A locked cargo door closes on a foam seal, so its outer face stands 8 mm proud of the fixed steel frame round it. The hinges lie on the door's face. This part fills the step under a hinge's fixed leaf.

- From the hinge pin's axis, the leaf reaches from 5.5 to 28 mm. It is 60 mm long and 2 mm thick.
- Its two rivets are 4 mm in diameter, 20 mm from the axis and 36 mm apart. They grip 8.5 to 12 mm.
- The frame, 3 mm stainless, has 7.8 mm holes behind them, so the rivets' ends swell there and can't hold on the frame.
- The knuckle and the door's edge need free space within 9 mm of the axis.
- A pull of 300 N on the door may come on one hinge. Nobody may be able to unscrew it from outside.
- 40 a year; wiped with disinfectant.

The rivets can't grip the frame, so this piece has to be their anchor and be welded to the frame itself. That makes it solid 304 stainless, like the frame, and exactly 8 mm thick, the height of the step. With the 2 mm leaf the rivets grip 10 mm, in the middle of their range.

It is 60 mm long, like the leaf, and 19 mm wide, from 10 to 29 mm from the axis. The inner edge stays clear of knuckle and door, and the outer one stands 1 mm past the leaf.

The outline is laser-cut. The two 4.1 mm holes are drilled instead, because a cut hole half as wide as the plate is thick tends to come out tapered, and a rivet needs a straight one. Set rivets leave nothing to unscrew, and 300 N is little for a pair of them.

The part in FreeCAD (millimetres):

```python
"""Hinge packer. The pin's axis runs along y, above x = 0, and the piece lies toward -x. The leaf lies on z = 0, and the frame's face is at z = -8."""

import FreeCAD as App
import Part
from FreeCAD import Vector

DOOR_FRAME_T = 3
DOOR_T = 4
GASKET_T = 6
GASKET_SQUEEZE = 2
HINGE = (56, 60, 2)
HINGE_HOLES = (20, 36)
RIVET_HOLE = 4.1  # drilled hole
SIDES = (-1, 1)  # toward each end of the leaf
DOOR_FACE = DOOR_FRAME_T + GASKET_T - GASKET_SQUEEZE + DOOR_T  # the door's outer face, above the frame's back

x0, x1 = -HINGE[0] / 2 - 1, -10
z0 = DOOR_FRAME_T - DOOR_FACE

packer = Part.makeBox(x1 - x0, HINGE[1], -z0, Vector(x0, -HINGE[1] / 2, z0))
packer = packer.makeFillet(2, [e for e in packer.Edges if e.BoundBox.ZLength > 1])
for k in SIDES:
    hole = Part.makeCylinder(RIVET_HOLE / 2, -z0 + 2, Vector(-HINGE_HOLES[0], k * HINGE_HOLES[1] / 2, z0 - 1))
    packer = packer.cut(hole)

result = packer
Part.show(result)
```
